Each of two white nose lamps on a toy quadcopter needs a window that also holds its 3 mm LED in line. Taking the shoulder in the nose piece as datum, the seat ahead of it is a 5.25 mm bore, 2.4 mm deep, that then flares to a front face at 3 mm; a 4.2 mm hole leads back through the shoulder, and the LED's domed tip reaches 2.3 mm forward of it. The lens meets knocks in crashes, and 600,000 are needed a year.

A window at the very front of a toy that crashes should be tough, so I choose polycarbonate and mould it.

The lens is a plug of 5.2 mm diameter, which leaves 0.05 mm in the seat for glue. Its back rests on the shoulder, and a small chamfer there leads it in.

A bore of 3.05 mm, 2.3 mm deep, takes the LED from behind. The lamp is centred by the lens itself and needs no holder. About 1.1 mm of plastic is left round the LED and ahead of it, so the wall is even.

At 3.4 mm long, the lens stands 0.4 mm proud of the nose piece. Its front is slightly domed, with a radius of 6 mm.

The part in build123d (millimetres):

```python
"""Lamp lens."""

from functools import cache
from build123d import *

LENS_D = 5.2
LENS_L = 3.4
LAMP_D = 3
GLUE_GAP = 0.05


@cache
def make_lamp_lens():
    socket_r = (LAMP_D + GLUE_GAP) / 2
    with BuildPart() as lens:
        with BuildSketch(Plane.XZ):
            with BuildLine():
                Polyline((0, LENS_L - 1.1), (socket_r, LENS_L - 1.1), (socket_r, 0), (LENS_D / 2 - 0.2, 0), (LENS_D / 2, 0.3), (LENS_D / 2, LENS_L - 0.6))
                RadiusArc((LENS_D / 2, LENS_L - 0.6), (0.3, LENS_L), -6)
                Polyline((0.3, LENS_L), (0, LENS_L), (0, LENS_L - 1.1))
            make_face()
        revolve(axis=Axis.Z)
    return lens.part


result = make_lamp_lens()
```
